Eight rope isolators hold this part in mid-air, and it carries the whole rotating column of a camera dolly. Datum is the column's axis.

- Below: eight isolator blocks, every 45° from 0°, reaching from 106 to 133 mm radius. Each has two M4 threads, 114.2 mm out and 9.5 mm either side of its centre line.
- Above: a ring gear on six 9 mm spacers, on a 182 mm circle, every 60° from 30°. Its M4 cap screws come up from below.
- The column, up to 116 mm across at its foot, is lowered through the middle and then turns there. The hub inside the gear leaves a 130 mm opening.
- Load: 330 N of column and camera, and up to 240 N at one spacer when the column leans.
- Screw heads on top must lie flush.
- 150 a year.

The load only has to cross from the spacers at 91 mm radius to the blocks at 114, so a flat ring is enough. I cut it by laser from 6061-T6 and drill the holes in a jig, since they place the gear over the isolators.

Thickness is 5 mm. At the worst spacer 240 N acts 23 mm from the blocks' screws. If 50 mm of plate shares that, the stress is 240 × 23 / 208 = 27 MPa. The countersinks for M4 take 2.2 mm, which leaves 2.8 mm of metal under the heads.

The outside is 276 mm, 5 mm past the blocks' outer corners, so each block has full support. The 140 mm opening is wider than the hub's, so the plate never limits what passes, and the column's foot has 12 mm all round as it goes down.

Sixteen countersunk holes take the isolator blocks. Six plain 4.5 mm holes take the gear's screws.

CAD program (CadQuery, mm):

```python
"""Floating plate."""

import math
import cadquery as cq

CLEAR = {3: 3.4, 4: 4.5, 5: 5.5, 6: 6.6, 8: 9, 10: 11}  # ISO 273, medium
SINK = 2.24  # head of an ISO 10642 screw over its thread
PLATE_T = 4
RING_Z = 735
FLOAT_Z, FLOAT_T, FLOAT_D, FLOAT_BORE = 830, 5, 276, 140
ISOLATORS, ISOLATOR_R = 8, 165
WEDGE_BASE = 26
WEDGE_TOE = 8
WEDGE_SCREW = (8, 9.5)
BAR_BEAD = 9
WEDGE_RISE = WEDGE_TOE + WEDGE_BASE / 2 + BAR_BEAD / 2 * math.sqrt(0.5)  # from a plate to the middle of its rope bar
ISOLATOR_STEP = FLOAT_Z - RING_Z - PLATE_T - 2 * WEDGE_RISE  # the bars stand this far apart, both up and inward
WEDGE_R = ISOLATOR_R + BAR_BEAD / 2 * math.sqrt(0.5) + WEDGE_BASE / 2  # the tall face of a lower wedge
UPPER_WEDGE_R = 2 * ISOLATOR_R - ISOLATOR_STEP - WEDGE_R
GEAR_PCD = 182


def polar(radius, angle):
    return radius * math.cos(math.radians(angle)), radius * math.sin(math.radians(angle))


def turned(point, angle):
    c, s = polar(1, angle)
    return point[0] * c - point[1] * s, point[0] * s + point[1] * c


ISOLATOR_ANGLES = [360 * k / ISOLATORS for k in range(ISOLATORS)]


def wedge_points(radius):
    return [turned((radius, side * WEDGE_SCREW[1]), angle) for angle in ISOLATOR_ANGLES for side in (-1, 1)]


plate = (
    cq.Workplane("XY")
    .circle(FLOAT_D / 2)
    .circle(FLOAT_BORE / 2)
    .extrude(FLOAT_T)
    .faces(">Z")
    .workplane(origin=(0, 0, FLOAT_T))
    .pushPoints(wedge_points(UPPER_WEDGE_R + WEDGE_SCREW[0]))
    .cskHole(CLEAR[4], SINK * 4, 90)
    .faces(">Z")
    .workplane(origin=(0, 0, FLOAT_T))
    .polarArray(GEAR_PCD / 2, 30, 360, 6)
    .hole(CLEAR[4])
)

result = plate
```
